Rain and dust must stay out of the joint between a hoist's housing and its end covers (IP54, air of 0 to 40 °C). Design the seal for that joint; with two covers on each hoist we use 8,000 a year.

Take the centre of the joint face as datum, y level and z up. The housing's outline has corners at (±100, ±63), rounded to 4 mm, and sides crowned to y = ±105.5 and z = ±73.5. Its wall is 3.5 mm wide at the face, and the cover's flange 2.4 mm, flush outside.

Four feet on the cover, 8.5 mm across, touch the housing at (±93.5, ±56) and hold the faces 1 mm apart. An M5 screw passes through each foot, with a sealing washer under its head. Round each screw the cover has a boss 13 mm across, and the housing one of 11 mm. These four screws alone close the joint, and the cover comes off for service.

Only four screws close the joint, 187 mm apart along the long sides, so the seal must yield to little force. I use closed-cell EPDM sponge, 1.5 mm thick. The feet stop it at 1 mm, a squeeze of one third, however hard the screws are tightened.

It is one flat ring, cut on a steel-rule die, which is a cheap tool for 8,000 a year and leaves no joint in the seal.

The band is 3.8 mm wide and starts 0.2 mm inside the housing's outline, so it covers all but the outermost 0.2 mm of the flange and reaches past the inner edge of the housing's wall.

At the corners it widens round 9 mm holes, which clear the 8.5 mm feet: a foot that caught the sponge would not seat on metal. Between each hole and the room inside, 2 mm of sponge remains. The housing's 11 mm boss backs only 1 mm of it, so against water that creeps along a screw this is a narrow second barrier; the washer under the screw's head is the first.

The part in CadQuery (millimetres):

```python
"""Cover gasket, drawn flat: x and y here are the joint's y and z, and the thickness runs along z from the housing's face."""

import cadquery as cq

SPONGE = 1.5
BODY_SECTION, BODY_CORNER = (100, 63, 105.5, 73.5), 4  # corner y and z, crown y and z
WALL = 3.5
CORNER_SCREWS = [(y, z) for y in (-93.5, 93.5) for z in (-56, 56)]
COVER_BOSS = 13
COVER_FOOT = 8.5


def barrel(section, less):
    """Four crowned sides from corner y and z and crown y and z; less draws each side in by that much."""
    w, h, crown_w, crown_h = section
    return (
        cq.Workplane("XY")
        .moveTo(w, h)
        .threePointArc((0, crown_h), (-w, h))
        .threePointArc((-crown_w, 0), (-w, -h))
        .threePointArc((0, -crown_h), (w, -h))
        .threePointArc((crown_w, 0), (w, h))
        .close()
        .offset2D(-less, "intersection")
    )


def flange_room(less, height):
    """The gasket's opening: the outline drawn in by less, without the cover's four screw bosses."""
    bosses = cq.Workplane("XY").pushPoints(CORNER_SCREWS).circle(COVER_BOSS / 2).extrude(height)
    return barrel(BODY_SECTION, less).extrude(height).cut(bosses).edges("|Z").fillet(1)


gasket = barrel(BODY_SECTION, 0.2).extrude(SPONGE).edges("|Z").fillet(BODY_CORNER)
gasket = gasket.cut(flange_room(WALL + 0.5, SPONGE))
gasket = gasket.cut(
    cq.Workplane("XY").pushPoints(CORNER_SCREWS).circle((COVER_FOOT + 0.5) / 2).extrude(SPONGE)
)

result = gasket
```
